Needed: the centre of a pressed-steel wheel for a push spreader, 40,000 a year, two per machine. Measure from the hub's inner end.

- A 16 mm axle runs through it on two flanged nylon bushes. Each has a 23 mm body, 12 mm long, and is a light press fit. Their flanges bear on the hub's ends, 127 mm apart.
- Two wheel discs are welded round it, about 16 mm to either side of a plane 82 mm from the inner end. Their holes will be cut to suit.
- An M5 bolt through hub and axle, 32 mm from the inner end, drives one wheel of each machine. Both wheels must be the same part.
- Wheel load is 360 N. If the drive jams, the bolt carries up to 47 N m.
- Salt water, outdoors.

A stock tube whose bore is just under the bush's size saves most of the machining. Tube of 25.4 x 1.5 mm has a 22.4 mm bore, so opening the ends to 23 mm removes only 0.3 mm all round and leaves 1.2 mm of wall. The seats are 14 mm deep for a 12 mm bush, so the flange always meets the tube's end before the bush bottoms.

S235 welds easily to the discs, and the 360 N wheel load is small for this section.

Every hub gets the 5.5 mm cross hole, used or not, so there is one part and one wheel to stock. The hole is the weak place. A jam at 47 N m puts about 2 kN on each wall, or 260 MPa of bearing pressure under the bolt, so a hard jam may stretch the hole. I accept that rather than thicken the whole tube.

The tube is powder coated after welding, with the seats masked to keep their fit.

CAD program (CadQuery, mm):

```python
"""Hub tube."""

import cadquery as cq

M5_HOLE = 5.5
TUBE_D = 25.4
TUBE_WALL = 1.5
TUBE_BORE = TUBE_D - 2 * TUBE_WALL
HUB_IN, HUB_L, HUB_SEAT_L = 254, 127, 14
DRIVE_X = 286
BUSH_D = 23

cross_hole = (
    cq.Workplane("XZ", origin=(0, 0, DRIVE_X - HUB_IN))
    .circle(M5_HOLE / 2)
    .extrude(TUBE_D, both=True)
)

hub = (
    cq.Workplane("XY")
    .circle(TUBE_D / 2)
    .circle(TUBE_BORE / 2)
    .extrude(HUB_L)
    .cut(cross_hole)
    .faces("<Z")
    .workplane(origin=(0, 0, 0))
    .hole(BUSH_D, HUB_SEAT_L)
    .faces(">Z")
    .workplane(origin=(0, 0, HUB_L))
    .hole(BUSH_D, HUB_SEAT_L)
)

result = hub
```
